The upper vertical corners of a painted steel cabinet get knocked when it is carried and pushed against walls. Design a guard for them. There are four corners per cabinet, two of each hand, and 1,000 cabinets a year: 4,000 guards, ideally one part number.

Datum: the axis of the corner's curve. The corner has a 15 mm outside radius and flat faces running off it at 90°. The side face has a 3.5 mm hole, 9 mm from the axis measured along that face and 6.5 mm below the cabinet's top. The sheet there is 1 mm thick, with free space behind. On the other face, a removable panel begins 15.5 mm from the axis and must stay free. The guard stays on for good, and splashes of ethanol or glycol are wiped off.

At 4,000 a year a small mould pays, and ABS takes knocks and glues well to paint.

The cap is an L-shaped band 3 mm thick and 14 mm high. Its inside follows the 15 mm radius, and each leg runs 15 mm along the flat, just short of the removable panel.

A 3 mm peg reaches 3.5 mm past the inner face, through the sheet's hole. It sets the position while glue on the band does the holding, so it needs no snap.

The peg sits at mid-height and the band is symmetrical about that plane. Turned over, the same cap fits the opposite hand, so one mould serves all four corners.

That plane is also the parting line. The band tapers 0.6° each way from it, and the peg lies in it, so the mould needs no slide.

The part in CadQuery (millimetres):

```python
"""Corner cap."""

import cadquery as cq

CORNER_R = 15
GUARD_LEG = 15
GUARD_T = 3
GUARD_H = 14
PEG_D = 3
PEG_Y = 9

r = CORNER_R + GUARD_T / 2
outer_r = CORNER_R + GUARD_T

guard = (
    cq.Workplane("XY")
    .moveTo(-GUARD_LEG, -outer_r)
    .lineTo(0, -outer_r)
    .tangentArcPoint((outer_r, 0), relative=False)
    .lineTo(outer_r, GUARD_LEG)
    .lineTo(CORNER_R, GUARD_LEG)
    .lineTo(CORNER_R, 0)
    .tangentArcPoint((0, -CORNER_R), relative=False)
    .lineTo(-GUARD_LEG, -CORNER_R)
    .close()
    .extrude(GUARD_H / 2, taper=0.6)
    .mirror("XY", union=True)
)

peg = cq.Workplane("YZ", origin=(r, PEG_Y, 0)).circle(PEG_D / 2).extrude(-5)

result = guard.union(peg)
```
